- Right flank of a small tracked robot: carries drive motor, idler and four sprung wheel arms under the deck. 100 a year.
- Datum: x forward from the robot's middle, z up from the floor. The outer face lies 153 mm from the middle plane.
- Underside of the deck with its mesh at z 99; M3 screws 143 mm from the middle plane, at x -86, -43, 12 and 67.
- Gearmotor on the inside: 12 mm shaft boss at (-124.5, 58.5); four M3 on a 31 mm circle about (-131.5, 58.5), at 30°, 150°, 210° and 330°.
- Idler: M4 axle at z 58.5, adjustable 5 mm either way from x 124. A blocked track pulls it back with 160 N, 31 mm outside the outer face.
- Arm pivots: M4 at z 41.5, x -94, -43, 8 and 59.
- From each pivot: riveted posts with 4 mm shanks at (35, 29) and (29.8, 4.4). A 6 mm post on the arm swings from 100.4° to 112.4° at 19.3 mm radius; the plate must stop it at 100.4°.

The idler load sets the thickness. It bends the front tongue with 160 N x 32.5 mm = 5.2 N m. At the two small holes near x 97 about 38 mm of height is left, so 3 mm sheet sees about 90 MPa. In 2 mm it would be about 200 MPa, above the yield of 5052-H32.

One laser-cut blank with one fold does the whole job. The 22 mm top flange takes the deck screws, so no separate angle is needed. Its holes are drilled after bending, to keep them true to the outer face.

Each arm's post runs in a curved slot 6.5 mm wide. The slot's end is the droop stop; the other end lies beyond the arm's travel and is never reached. The lower edge runs at z 40, with a round of 8 mm radius left about each pivot for material under the screw.

The post holes are reamed and countersunk on the inside, so the rivets finish flush. A slot with 10 mm of travel lets the idler tension the track. The plate is anodised black.

The model, in CadQuery:

```python
"""Side plate right. Stands in the robot's own frame."""

import math
import cadquery as cq

BEND = 2  # inside radius of a bend; thicker plate is bent to its own thickness
CLEAR = {2: 2.2, 2.5: 2.7, 3: 3.2, 4: 4.3}  # ISO 273 fine clearance holes
SPROCKET_X, END_Z, IDLER_SLOT_X = -124.5, 58.5, 124
PIVOT_XS = [-94 + 51 * k for k in range(4)]
PIVOT_Z = 41.5
SWING_TRAVEL = 12
SWING_KNEE = (7.5, 9)
SWING_SLOPE = -42
SWING_POST = (-3.5, 19)
SPRING_ANCHOR = (35, 29)
POST_D = 6
POST_FIT = 4
POST_HEAD = 5.6
SLOT_PLAY, SLOT_TRAVEL = 0.25, 20  # the arm's post runs in a slot in the side plate; one end is the droop stop, the other is never reached
BUMP_D = 14
BUMP_ALONG = 24
MOTOR_SCREW_R = 15.5
MOTOR_OFFSET = 7  # the shaft of a 37D gearbox lies this far off its middle; the gearboxes lie behind the sprockets' axis
HULL_Y, HULL_FLANGE, HULL_X0, HULL_X1 = 153, 22, -96.5, 85
HULL_T = 3  # a blocked track bends the idler's tongue with 5.2 N m, 92 MPa
DECK_Z = 110
DECK_T = 10
DECK_SCREW_Y = 143
DECK_SCREW_XS, HULL_SCREW_XS = (-133, -43, 67), (-86, 12)
MESH_T = 1
MESH_Z = DECK_Z - DECK_T - MESH_T


def polar(radius, angle, centre=(0, 0)):
    return (centre[0] + radius * math.cos(math.radians(angle)), centre[1] + radius * math.sin(math.radians(angle)))


def ring_of(radius, count, start=0):
    return [polar(radius, start + 360 * k / count) for k in range(count)]


def swung(spot, angle):
    return polar(math.hypot(*spot), math.degrees(math.atan2(spot[1], spot[0])) + angle)


def moved(points, by):
    return [(x + by[0], y + by[1]) for x, y in points]


POST_R, POST_ANGLE = math.hypot(*SWING_POST), math.degrees(math.atan2(SWING_POST[1], SWING_POST[0]))
STOP_AT = polar(BUMP_D / 2, SWING_SLOPE + SWING_TRAVEL + 90, polar(BUMP_ALONG, SWING_SLOPE + SWING_TRAVEL, swung(SWING_KNEE, SWING_TRAVEL)))  # from the pivot
MOTOR_HOLES = ring_of(MOTOR_SCREW_R, 6, 90)
MOTOR_SCREWS = MOTOR_HOLES[1:3] + MOTOR_HOLES[4:]


def round_edge(body, middle, radius):
    """Rounds the edge that has its middle at this point."""
    return body.edges(cq.selectors.NearestToPointSelector(middle)).fillet(radius)


shelf, belly, short = 82, 40, math.degrees(SLOT_PLAY / POST_R)

# a third number rounds that corner
corners = [
    (HULL_X0, MESH_Z - 6), (HULL_X0, shelf, 5), (-145, shelf, 4), (-156, 65, 10), (-156, 48, 10), (-140, 35, 10), (-108, 35, 10), (-100, belly),
    (86, belly, 10), (108, 30, 10), (128, 30, 10), (144, 46, 10), (144, 62, 10), (131, shelf, 4), (HULL_X1, shelf, 5), (HULL_X1, MESH_Z - 6),
]
plate = (
    cq.Workplane("XZ", origin=(0, HULL_T - HULL_Y, 0))
    .polyline([c[:2] for c in corners])
    .close()
    .extrude(HULL_T)
)
for c in corners:
    if len(c) > 2:
        plate = round_edge(plate, (c[0], HULL_T / 2 - HULL_Y, c[1]), c[2])

pivots = [(x, PIVOT_Z) for x in PIVOT_XS]
plate = plate.pushPoints(pivots).circle(8).extrude(HULL_T)

# slots for the arms' posts
slot_r = POST_D / 2 + SLOT_PLAY
first, last = POST_ANGLE + short, POST_ANGLE + SLOT_TRAVEL - short
for pivot in pivots:
    plate = (
        plate.moveTo(*polar(POST_R + slot_r, first, pivot))
        .threePointArc(polar(POST_R + slot_r, (first + last) / 2, pivot), polar(POST_R + slot_r, last, pivot))
        .threePointArc(polar(slot_r, last + 90, polar(POST_R, last, pivot)), polar(POST_R - slot_r, last, pivot))
        .threePointArc(polar(POST_R - slot_r, (first + last) / 2, pivot), polar(POST_R - slot_r, first, pivot))
        .threePointArc(polar(slot_r, first - 90, polar(POST_R, first, pivot)), polar(POST_R + slot_r, first, pivot))
        .close()
        .cutBlind(HULL_T)
    )

for d, places in (
    (CLEAR[4], pivots),
    (12.4, [(SPROCKET_X, END_Z)]),
    (CLEAR[3], moved(MOTOR_SCREWS, (SPROCKET_X - MOTOR_OFFSET, END_Z))),
    (5, [(HULL_X0 + 9.5, 77), (HULL_X1 - 9.5, 77), (97.5, 57), (106.5, 57)]),
    (4, [(97.5, 48), (112, 75)]),
):
    plate = plate.pushPoints(places).circle(d / 2).cutBlind(HULL_T)
plate = plate.pushPoints([(IDLER_SLOT_X, END_Z)]).slot2D(10 + CLEAR[4], CLEAR[4]).cutBlind(HULL_T)

# countersunk from the inner face; this plane's own axes are z and x
plate = (
    plate.copyWorkplane(cq.Workplane("ZX", origin=(0, HULL_T - HULL_Y, 0)))
    .pushPoints([(PIVOT_Z + dz, x + dx) for x in PIVOT_XS for dx, dz in (SPRING_ANCHOR, STOP_AT)])
    .cskHole(POST_FIT, POST_HEAD, 90)
)

# the flange and its bend
flange = (
    cq.Workplane("YZ", origin=(HULL_X0, 0, 0))
    .polyline([
        (HULL_FLANGE - HULL_Y, MESH_Z), (-HULL_Y, MESH_Z), (-HULL_Y, MESH_Z - 7),
        (HULL_T - HULL_Y, MESH_Z - 7), (HULL_T - HULL_Y, MESH_Z - HULL_T), (HULL_FLANGE - HULL_Y, MESH_Z - HULL_T),
    ])
    .close()
    .extrude(HULL_X1 - HULL_X0)
)
radius, middle_x = max(BEND, HULL_T), (HULL_X0 + HULL_X1) / 2
flange = round_edge(flange, (middle_x, -HULL_Y, MESH_Z), radius + HULL_T)
flange = round_edge(flange, (middle_x, HULL_T - HULL_Y, MESH_Z - HULL_T), radius)

screws = (
    cq.Workplane("XY")
    .pushPoints([(x, -DECK_SCREW_Y) for x in DECK_SCREW_XS[1:] + HULL_SCREW_XS])
    .circle(CLEAR[3] / 2)
    .extrude(200)
)

result = plate.union(flange).cut(screws)
```
